A drone with two main legs near its nose needs a third point to stand on under its tail. The same piece should add some fin area there with little drag.

All heights share a datum that lies 30 mm above the ground; stations run aft from the nose.
- The ground is at height −30 mm, and the foot's middle should stand near station 1257.
- The tail cone's belly is at height 176 at station 1176, and about 182 at 1280.
- The cone has a slot 8.2 mm wide, from station 1199.9 to 1255.1 and up to height 190.1.
- Loads at the ground: 30 N standing, 165 N upwards at touch-down, and 50 N sideways when the tail scrubs.
- Grass and gravel; 22 m/s in cruise.
- 40 a year.

Fin and foot become one hollow piece, printed in PA12 powder. The section is streamlined, 104 mm long at the top and about 50 at the bottom, with walls of about 1.6 mm at its thickest part, thinning to 1.1 mm near the trailing edge. Its lower end stands aft, over the required contact point.

The sideways scrub decides the root. 50 N at 209 mm gives 10.4 N m on a tongue 8 mm thick and 55 mm long: 18 MPa, against roughly 48 for the material. The tongue is glued into the cone's slot, and the fin's top edge is shaped to the belly with a 0.15 mm glue line. The 165 N upwards is only about 1.6 MPa in the walls: at mid-height 0.7 from the push itself and 0.9 from bending, since the foot stands 16 mm aft of the section's middle.

A solid skid of 14 × 62 × 12 mm closes the bottom. It is wider than the fin, rounded by 4 mm, and can wear without opening the hollow.

Two 5 mm holes run up through the tongue and let the loose powder out. Once the fin is fitted they lie inside the cone, out of the rain.

CAD program (CadQuery, mm):

```python
"""Ventral fin.

x is to the right, y forward from the nose and z up from the datum, so a station s lies at y = -s.
"""

import math
import cadquery as cq

WALL = 1.4
BOND = 0.15  # glue line
STANCE = 30  # height of the datum above the ground
FUSELAGE = [
    (0, 5, 190, 195, 200, 2, 2),
    (20, 26, 171, 195, 219, 2, 2.1),
    (65, 59, 146, 195, 247, 2.05, 2.3),
    (150, 94, 121, 195, 277, 2.1, 2.7),
    (220, 107, 113, 195, 291, 2.1, 2.8),
    (300, 110, 110, 195, 299, 2.1, 2.8),
    (425, 104, 110, 197, 301, 2.1, 2.8),
    (540, 92, 118, 203, 296, 2.1, 2.8),
    (660, 71, 138, 208, 287, 2.1, 2.6),
    (750, 58, 153, 208, 277, 2.1, 2.3),
    (940, 42, 170, 208, 256, 2.1, 2.1),
    (1110, 34, 175, 208, 244, 2.1, 2.1),
    (1180, 33, 176, 208, 241, 2.1, 2.1),
    (1240, 25, 178, 208, 237, 2.1, 2.1),
    (1300, 5, 184, 208, 229, 2.1, 2.1),
]
HULL_STATIONS = [*range(1138, 1300, 24), 1300]
VENTRAL = ((-STANCE, 1232, 1282, 5), (180, 1176, 1280, 7))  # height, leading and trailing edge, half thickness


def at(x, s, z):
    return cq.Vector(x, -s, z)


def spline(points, tangents=None):
    return cq.Edge.makeSpline(points, tangents, parameters=list(range(len(points))), scale=False)


def curve(rows, v):
    """The other columns at v, on smooth curves through the rows that never overshoot them."""
    steps = [b[0] - a[0] for a, b in zip(rows, rows[1:])]
    rates = [[(q - p) / h for p, q in zip(a[1:], b[1:])] for a, b, h in zip(rows, rows[1:], steps)]
    slopes = [rates[0], *([3 * (g + h) / ((2 * h + g) / p + (h + 2 * g) / q) if p * q > 0 else 0 for p, q in zip(a, b)]
                          for a, b, g, h in zip(rates, rates[1:], steps, steps[1:])), rates[-1]]
    k = min(sum(row[0] <= v for row in rows[1:]), len(steps) - 1)
    h, t = steps[k], (v - rows[k][0]) / steps[k]
    return [(1 + 2 * t) * (1 - t) ** 2 * a + t * (1 - t) ** 2 * h * p + t * t * (3 - 2 * t) * b + t * t * (t - 1) * h * q
            for a, b, p, q in zip(rows[k][1:], rows[k + 1][1:], slopes[k], slopes[k + 1])]


def round_point(rows, s, turn):
    half, low, mid, high, above, below = curve(rows, s)
    c, n = math.cos(turn), math.sin(turn)
    power, height = (above, high - mid) if n >= 0 else (below, mid - low)
    r = (abs(c) ** power + abs(n) ** power) ** (-1 / power)
    return cq.Vector(half * r * c, 0, mid + height * r * n)


def round_half(rows, s, side, inset=0, count=12):
    """The upper (1) or lower (-1) half of a section from right to left, inset square to the surface."""
    points = []
    for k in range(count + 1):
        turn = side * math.pi * k / count
        run = round_point(rows, s, turn + 1e-4) - round_point(rows, s, turn - 1e-4)
        normal = cq.Vector(run.z, 0, -run.x if 0 < k < count else 0).normalized()
        slope = (round_point(rows, s + 0.5, turn) - round_point(rows, s - 0.5, turn)).dot(normal)
        points.append(round_point(rows, s, turn) - normal * (inset * math.hypot(1, slope)) + at(0, s, 0))
    return points


def round_arc(points, side):
    step = (points[1] - points[0]).Length
    return spline(points, [cq.Vector(0, 0, side * step), cq.Vector(0, 0, -side * step)])


def round_section(rows, s, inset=0):
    return cq.Wire.assembleEdges([round_arc(round_half(rows, s, side, inset), side) for side in (1, -1)])


def hull(inset):
    """The fuselage's body around the fin, inset."""
    return cq.Solid.makeLoft([round_section(FUSELAGE, s, inset) for s in HULL_STATIONS])


def shares(count=12):
    """Shares of the chord, closer together at the nose."""
    return [round(1 - math.cos(math.pi / 2 * k / count), 9) for k in range(count + 1)]


SPOTS = shares()


def naca(u):
    return 2.969 * math.sqrt(u) - 1.26 * u - 3.516 * u ** 2 + 2.843 * u ** 3 - 1.036 * u ** 4


def upright_foil(z, front, rear, half, end=None, inset=0):
    """A symmetric section of the fin, from its nose to the station end."""
    last = (end - front) / (rear - front) if end else 1
    run = [at((half - inset) * naca(u * last) + (0.8 * u * last if not inset else 0),
              front + 2 * inset + u * last * (rear - front - 2 * inset), z) for u in SPOTS]
    points = [*(cq.Vector(-p.x, p.y, p.z) for p in run[:0:-1]), *run]
    return cq.Wire.assembleEdges([spline(points), cq.Edge.makeLine(points[-1], points[0])])


def body(inset, z0, z1):
    sections = []
    for z in (z0, (z0 + z1) / 2, z1):
        a, b, half = curve(VENTRAL, z)
        sections.append(upright_foil(z, a, b, half, a + 0.85 * (b - a) if inset else None, inset))
    return cq.Solid.makeLoft(sections)


skid = (
    cq.Workplane("XY", origin=(0, -(VENTRAL[0][1] + VENTRAL[0][2]) / 2, 6 - STANCE))
    .box(14, 62, 12)
    .edges()
    .fillet(4)
)
ventral_tongue = (
    cq.Workplane("XY", origin=(0, -1227.5, 170))
    .box(8, 55, 20, centered=(True, True, False))
    .edges("|Z")
    .fillet(2)
)
# lets the powder out
drains = (
    cq.Workplane("XY", origin=(0, 0, 160))
    .pushPoints([(0, -s) for s in (1212, 1240)])
    .circle(5 / 2)
    .extrude(35)
)
fin = (
    cq.Workplane(obj=body(0, 4 - STANCE, VENTRAL[1][0] + 6))
    .cut(cq.Workplane(obj=hull(-BOND)))
    .union(ventral_tongue)
    .cut(cq.Workplane(obj=body(WALL, 14 - STANCE, 166)))
    .union(skid)
    .cut(drains)
)

result = fin
```
